- Inside a robot's elbow, this shaft takes torque from a belt pulley to the reducer that rolls the forearm. Two more shafts run through its middle.
- Datum: rear face of ball bearing 6908 (40 × 62 × 12 mm), which lies at 0 to 12 mm and locates this shaft.
- Pulley: 40 mm bore from −30 to 0 mm, for a 5 mm key, with a set screw at −10 mm. Another bearing starts at −30 mm, just behind.
- Reducer input: 40 mm bore from 398 mm onward, with a 5 mm keyway up to 433 mm.
- The next shaft inside is 27 mm across and turns at its own speed.
- Room outside: 50 mm across.
- Torque 4.7 N m, about 10 N m peak; up to 3,350 rpm.
- 60 a year.

Size comes from what runs inside. A 29 mm bore leaves 1 mm round the inner shaft, and 40 mm outside fits pulley, bearing and reducer. The wall is 5.5 mm. At the 10 N m peak the plain tube sees about 1 MPa of shear, so torque decides nothing.

Between bearing and reducer, from 12 to 397 mm, the shaft is left at 43 mm. The bearing is pressed against that step, and at the front it stops 1 mm short of the reducer's input, so the two never push on each other. The ends are at −29 and 438 mm; the rear one stays 1 mm clear of the bearing behind.

Two seats for 5 × 14 mm keys are centred at −10 and 418 mm. They are 3 mm deep and leave 2.5 mm of wall, which is why the tube is no thinner.

Precision tube of 42CrMo4, 45 × 8 mm, brings the long bore with it. Only the outside is turned, the key seats milled and the 40 mm journals ground.

The model, in build123d:

```python
"""Roll shaft. z runs forward from axis 3, on which the elbow turns; the brief's datum, the rear face of bearing 6908, lies at z = -168."""

from collections import namedtuple
from build123d import *

X = Vector(1, 0, 0)
Z = Vector(0, 0, 1)
CUT = Mode.SUBTRACT
LEAD_IN = 0.5  # chamfer on bores and shaft ends
BEARINGS = {"6002": (15, 32, 9, 20.4), "6005": (25, 47, 12, 32), "6805": (25, 37, 7, 28.8), "6901": (12, 24, 6, 15.8),
            "6908": (40, 62, 12, 47), "6811": (55, 72, 9, 60.6), "6814": (70, 90, 10, 76.4)}  # bore, outside, width, over the inner ring
KEY_PROUD = {4: 1.5, 5: 2, 6: 2.5, 8: 3, 10: 3, 12: 3}  # DIN 6885: how far a key of that width stands out of its shaft
KEY_LENGTH = 14
CIRCLIPS = {12: (11.5, 1.1, 1, 17), 25: (24.3, 1.3, 1.2, 27.3)}  # DIN 471, and a narrow SW ring: the groove's diameter and width, thickness, outside
Hub = namedtuple("Hub", "bore key z0 z1 screw_z outside")  # a keyed bore with a set screw over the key
Reducer = namedtuple("Reducer", "outside flange pilot sunk length circle count bolt out out_circle out_count out_bolt bore through ratio kg name")


def pair(half, middle=0):
    return (middle - half, middle + half)


def oblong(xs, ys, radius=0):
    """Corner points of a rectangle."""
    return [(x, y, radius) if radius else (x, y) for x, y in ((xs[0], ys[0]), (xs[1], ys[0]), (xs[1], ys[1]), (xs[0], ys[1]))]


def stepped(outside, inside=()):
    """Half section (r, z) of a turned piece from its steps (diameter, from, to), with its outside corners chamfered."""
    inside = inside or [(0, outside[0][1], outside[-1][2])]
    points = [(d / 2, z) for d, *zs in outside for z in zs] + [(d / 2, z) for d, *zs in inside for z in zs][::-1]
    out = []
    for a, b, c in zip(points[-1:] + points, points, points[1:] + points[:1]):
        u, v = Vector(b) - Vector(a), Vector(c) - Vector(b)
        if b[0] > 0 and u.cross(v).Z > 0 and min(u.length, v.length) > 2 * LEAD_IN:
            out += [(p.X, p.Y) for p in (Vector(b) - u.normalized() * LEAD_IN, Vector(b) + v.normalized() * LEAD_IN)]
        else:
            out.append(b)
    return out


REDUCERS = {
    1: Reducer(346, 30, 290, 30, 75, 318, 12, 12, 250, 200, 9, 16, 110, False, 35, 55, "hollow cycloidal reducer size 200C, 35:1, 1960 Nm, main bearings and seal"),
    2: Reducer(325, 30, 274, 35, 90, 302, 16, 12, 236, 180, 12, 16, 55, False, 161, 44, "cycloidal reducer size 320E, 161:1, 3136 Nm, main bearings and seal"),
    3: Reducer(280, 25, 230, 55, 49, 258, 12, 12, 196, 145, 12, 12, 55, False, 129, 27, "cycloidal reducer size 160E, 129:1, 1568 Nm, main bearings and seal"),
    4: Reducer(190, 14, 150, 25, 45, 173, 12, 8, 132, 104, 8, 10, 56, True, 80, 7, "sealed hollow strain wave reducer size 45, 80:1, 313 Nm, crossed-roller bearing"),
    5: Reducer(136, 12, 108, 2, 51, 122, 8, 6, 88, 68, 8, 8, 24, True, 63, 3.8, "sealed cycloidal reducer size 25 with input shaft, 63:1, 245 Nm, main bearings"),
    6: Reducer(138, 12, 108, 15, 35, 123, 8, 6, 88, 44, 6, 8, 24, False, 50, 3.2, "sealed strain wave reducer size 32 with input shaft, 50:1, 140 Nm, crossed-roller bearing"),
}
FOREARM_LENGTH = 1000
ELBOW_FRONT = 255
BULKHEAD = (-168, -150)
ROLL_PULLEY_HUB, ROLL_PULLEY_Y = Hub(40, 5, 7, 37, 27, 58), -205
WRIST_REAR = -335
THROAT = -132
PITCH_SHAFT_Y, TWIST_SHAFT_Y = -265, -180
MITRE_BACK = 45
PULLEY_WIDTH = 18
REAR_PULLEY_Y = -228
MITRE_KEY = 36
SHAFTS = {  # journals, bore, ends along the forearm from axis 3, key, where the keys lie
    "roll": (40, 29, -197, 270, 5, (ROLL_PULLEY_Y + ROLL_PULLEY_HUB.screw_z, 250)),
    "pitch": (25, 14.3, -230, FOREARM_LENGTH + PITCH_SHAFT_Y - 20, 5, (REAR_PULLEY_Y + PULLEY_WIDTH / 2, FOREARM_LENGTH + PITCH_SHAFT_Y - MITRE_KEY)),
    "twist": (12, 0, -252, FOREARM_LENGTH + THROAT + 1, 4, (-243, FOREARM_LENGTH + TWIST_SHAFT_Y - MITRE_KEY)),
}
SHAFT_BODIES = {  # the tube between the shoulders on which the bearings stop
    "roll": (43, BULKHEAD[0] + BEARINGS["6908"][2], ELBOW_FRONT - REDUCERS[4].sunk - 1),
    "pitch": (27, ROLL_PULLEY_Y + BEARINGS["6805"][2], FOREARM_LENGTH + WRIST_REAR - 6),
}
SHAFT_CLIPS = {  # where each circlip begins: before the pitch shaft's gear; behind the twist shaft's, and on both sides of its bearing
    "pitch": [FOREARM_LENGTH + PITCH_SHAFT_Y - 24],
    "twist": [FOREARM_LENGTH + y for y in (TWIST_SHAFT_Y - MITRE_BACK - 1, THROAT - 9, THROAT - 2)],
}
CENTRE = [(0, 0)]


def outline(points, on=Plane.XY):
    """A sketch through corner points (x, y), or (x, y, radius) where the corner is rounded."""
    corners = [p[:2] for p in points]
    if sum(a[0] * b[1] - a[1] * b[0] for a, b in zip(corners, corners[1:] + corners[:1])) < 0:
        corners.reverse()
    with BuildSketch(on) as sketch:
        Polygon(*corners, align=None)
        for x, y, radius in (p for p in points if len(p) == 3):
            fillet(sketch.vertices().sort_by_distance((x, y, 0))[0], radius)
    return sketch.sketch


def spun(profile, on=Plane.XY, mode=Mode.ADD):
    """Revolves a half section (r, z) about the normal of a face."""
    return revolve(outline(profile, Plane(on.origin, x_dir=on.x_dir, z_dir=-on.y_dir)), Axis(on.origin, on.z_dir), mode=mode)


def boss(d, z0, z1, on=Plane.XY, mode=Mode.ADD, spots=CENTRE):
    """Extrudes circles from z0 to z1 over a face."""
    with BuildSketch(on.offset(z0)) as sketch:
        with Locations(*spots):
            Circle(d / 2)
    return extrude(sketch.sketch, z1 - z0, dir=on.z_dir, mode=mode)


def key(shaft, width, z, length=KEY_LENGTH, mode=Mode.ADD):
    """A round-ended key on the +x side of a shaft along z, or its seat."""
    with BuildSketch(Plane((shaft / 2 + KEY_PROUD[width], 0, z), x_dir=Z, z_dir=X)) as sketch:
        SlotOverall(length, width)
    extrude(sketch.sketch, -min(width, 8), mode=mode)


def clip_grooves(name):
    """Diameter, from and to of a shaft's circlip grooves."""
    d, width, thickness, _ = CIRCLIPS[SHAFTS[name][0]]
    return [(d, *pair(width / 2, z + thickness / 2)) for z in SHAFT_CLIPS[name]]


def nested_shaft(name):
    d, bore, z0, z1, width, keys = SHAFTS[name]
    spun(stepped([(d, z0, z1)]))
    if name in SHAFT_BODIES:
        boss(*SHAFT_BODIES[name])
        boss(bore, z0, z1, mode=CUT)
    for groove, *ends in clip_grooves(name) if name in SHAFT_CLIPS else ():
        spun(oblong((groove / 2, d), ends), mode=CUT)
    for z in keys:
        key(d, width, z, mode=CUT)


with BuildPart() as piece:
    nested_shaft("roll")

result = piece.part
```
